A servo motor hangs on its machine by this end shield, which also holds the front bearing and the shaft seal. Behind the mounting face as datum, the machine takes a 30 h7 pilot standing 2.5 mm forward and two M4 screws at 45° and 225° on a 46 mm circle; the 16 x 3 mm seal lies from -2.5 to 0.5 mm, a 22 x 6 mm bearing from 2.2 to 8.2 mm, proud of the shield's back by 0.2 mm under a plate with three M2 screws on a 27.4 mm circle at 90°, 210° and 330°, the shaft's snap ring, which opens to 12 mm across as it is pushed on from the front, from 1.4 to 2.2 mm, and the 40 mm square housing with its 35.6 mm bore starts at 5 mm. Two M2.5 screws at (-16, 16) and (16, -16) pull the housing on, with heads and washers 2.7 mm high that must stay behind the mounting face; the bearing brings 106 N across and 87 N forward, the joint must keep out water jets, and 50,000 are needed a year.

Pilot, flange, seats and spigot make one compact piece, which at this volume is die-cast in A380. Only the working faces are turned, with about 0.4 mm of stock.

Three arc pockets, 5.5 mm deep, leave walls of about 1.6 mm round the bearing and 1.3 mm under the O-ring groove instead of a thick lump. The groove's floor squeezes a 1 mm cord to 0.8 mm.

The web between seal and bearing supports the outer ring from 19 mm outward; a relief 0.5 mm deep keeps it off the turning inner ring. Corner notches 3.2 mm deep sink the screw heads by 0.5 mm and leave ears of 1.8 mm. The plate's three holes are blind, 4.8 mm deep, so they open no path to the mounting face. The two through holes for the housing screws lie outside the O-ring.

The model, in build123d:

```python
"""Front shield."""

import math
from build123d import *

FRAME = 40
CORNER_R = 4
NOTCH, NOTCH_R = 7.4, 3.7  # room for the head and washer of an M2.5 housing screw
LEAD_IN = 0.3
TIE_OFFSET = FRAME / 2 - CORNER_R
TIE_CORNERS = [(-1, 1), (1, -1)]
TIE_HOLES = [(u * TIE_OFFSET, v * TIE_OFFSET) for u, v in TIE_CORNERS]
TIE_CLEAR = 3
SMALL_D = 2
FLANGE_T = 5
PILOT_D, PILOT_H = 29.99, 2.5  # the middle of h7
MOUNT_PCD, MOUNT_D, MOUNT_ANGLE = 46, 4.5, 45
FRONT_NOTCH_DEPTH = 3.2
STOCK = 0.4
OUTER_DRAFT, CORE_DRAFT, CAST_R = 1.5, 3.5, 0.6
SPIGOT_H = 3
SPIGOT_PLAY = 0.03
GROOVE_W = 1.4
GROOVE_DEPTH = 0.8
GROOVE_LAND = 0.8
SEAL_D, SEAL_W, WEB_BORE = 16, 3, 13
FRONT_BEARING = dict(bore=10, inner=13.8, outer=22)  # 6900
BEARING_W = 6
BEARING_NIP = 0.2  # the outer ring stands proud by more than its width tolerance of 0.12, so that the retainer springs on every ring
RETAINER_AT = FLANGE_T + SPIGOT_H
FRONT_BEARING_AT = RETAINER_AT + BEARING_NIP - BEARING_W
RELIEF_D, RELIEF_H = 19, 0.5
RETAINER_PCD = 27.4
RETAINER_ANGLES = [90, 210, 330]
RETAINER_THREAD = 4.8
FRONT_POCKET_R, FRONT_POCKET_W, FRONT_POCKET_ARC, FRONT_POCKET_DEPTH = 14.2, 3.2, 78, 5.5
FRONT_BORE = 35.6


def polar(radius, angle):
    return radius * math.cos(math.radians(angle)), radius * math.sin(math.radians(angle))


def level(z):
    return Plane.XY.offset(z)


def half_section(*points):
    """(radius, z) corners of a round piece."""
    with BuildSketch(Plane.XZ) as section:
        Polygon(*points, align=None)
    return section.sketch


def discs(z, diameter, centres=((0, 0),), bore=0):
    with BuildSketch(level(z)) as sketch:
        with Locations(*centres):
            Circle(diameter / 2)
            if bore:
                Circle(bore / 2, mode=Mode.SUBTRACT)
    return sketch.sketch


def pads(z, length, width, radius, centres=((0, 0),)):
    with BuildSketch(level(z)) as sketch:
        with Locations(*centres):
            RectangleRounded(length, width, radius)
    return sketch.sketch


def drafted(sketch, depth, angle, end_r=0):
    """Prisms on a sketch's faces, which narrow by the draft angle toward their far ends; end_r rounds those."""
    prisms = []
    for face in sketch.faces():
        way = face.normal_at() * depth
        prism = Solid.extrude(face, way)
        sides = [side for side in prism.faces() if abs(side.normal_at().dot(way.normalized())) < 0.5]
        prism = prism.draft(sides, Plane(face.center(), z_dir=way), angle)
        prisms.append(prism.fillet(end_r, prism.faces().sort_by(Axis(face.center(), way))[-1].edges()) if end_r else prism)
    return prisms


def corner_notches(z, corners, size=NOTCH, radius=NOTCH_R):
    return pads(z, 2 * size, 2 * size, radius, [(u * FRAME / 2, v * FRAME / 2) for u, v in corners])


def arc_pockets(z, radius, width, arc, angles):
    with BuildSketch(level(z)) as sketch:
        for angle in angles:
            with BuildLine(mode=Mode.PRIVATE) as line:
                CenterArc((0, 0), radius, angle - arc / 2, arc)
            SlotArc(line.line.edge(), width)
    return sketch.sketch


def spigot_profile(bore, root, way):
    """A spigot with its O-ring groove, from its root to its chamfered end."""
    r, floor = (bore - SPIGOT_PLAY) / 2, bore / 2 - GROOVE_DEPTH
    steps = [(r, 0), (r, GROOVE_LAND), (floor, GROOVE_LAND), (floor, GROOVE_LAND + GROOVE_W), (r, GROOVE_LAND + GROOVE_W), (r, SPIGOT_H - LEAD_IN), (r - LEAD_IN, SPIGOT_H)]
    return [(radius, root + way * z) for radius, z in steps]


def front_shield_casting():
    back, face, nose = FLANGE_T + SPIGOT_H + STOCK, -STOCK, -PILOT_H - STOCK
    with BuildPart() as casting:
        add(drafted(pads(FLANGE_T + STOCK, FRAME, FRAME, NOTCH_R), -FLANGE_T - 2 * STOCK, OUTER_DRAFT))
        add(drafted(corner_notches(face, TIE_CORNERS, NOTCH + 0.1), FRONT_NOTCH_DEPTH + STOCK, 2, CAST_R), mode=Mode.SUBTRACT)
        add(drafted(discs(face, PILOT_D + 3 * STOCK), -PILOT_H, CORE_DRAFT))
        add(drafted(discs(FLANGE_T + STOCK, FRONT_BORE + 3 * STOCK), SPIGOT_H, CORE_DRAFT))
        add(drafted(discs(nose, SEAL_D - 1.5 * STOCK), SEAL_W, CORE_DRAFT, CAST_R), mode=Mode.SUBTRACT)
        add(drafted(discs(back, FRONT_BEARING["outer"] - 1.5 * STOCK), -BEARING_W, CORE_DRAFT, CAST_R), mode=Mode.SUBTRACT)
        add(drafted(discs(back - BEARING_W, WEB_BORE - 1.5 * STOCK), -SEAL_W, CORE_DRAFT), mode=Mode.SUBTRACT)
        pockets = arc_pockets(back, FRONT_POCKET_R, FRONT_POCKET_W, FRONT_POCKET_ARC, [a + 60 for a in RETAINER_ANGLES])
        add(drafted(pockets, -FRONT_POCKET_DEPTH - STOCK, 4, CAST_R), mode=Mode.SUBTRACT)
    return casting.part


seat, seal, back = FRONT_BEARING["outer"] / 2, SEAL_D / 2, FLANGE_T + SPIGOT_H
turned = half_section(
    (seal + LEAD_IN, -PILOT_H), (PILOT_D / 2 - LEAD_IN, -PILOT_H), (PILOT_D / 2, -PILOT_H + LEAD_IN), (PILOT_D / 2, 0), (FRAME, 0), (FRAME, FLANGE_T),
    *spigot_profile(FRONT_BORE, FLANGE_T, 1), (seat + LEAD_IN, back), (seat, back - LEAD_IN), (seat, FRONT_BEARING_AT),
    (RELIEF_D / 2, FRONT_BEARING_AT), (RELIEF_D / 2, FRONT_BEARING_AT - RELIEF_H), (WEB_BORE / 2, FRONT_BEARING_AT - RELIEF_H),
    (WEB_BORE / 2, SEAL_W - PILOT_H), (seal, SEAL_W - PILOT_H), (seal, -PILOT_H + LEAD_IN))
with BuildPart() as shield:
    add(front_shield_casting())
    revolve(turned, Axis.Z, mode=Mode.INTERSECT)
    extrude(discs(0, MOUNT_D, [polar(MOUNT_PCD / 2, MOUNT_ANGLE + a) for a in (0, 180)]), FLANGE_T, mode=Mode.SUBTRACT)
    extrude(discs(0, TIE_CLEAR, TIE_HOLES), FLANGE_T, mode=Mode.SUBTRACT)
    extrude(discs(back, SMALL_D, [polar(RETAINER_PCD / 2, a) for a in RETAINER_ANGLES]), -RETAINER_THREAD, mode=Mode.SUBTRACT)

result = shield.part
```
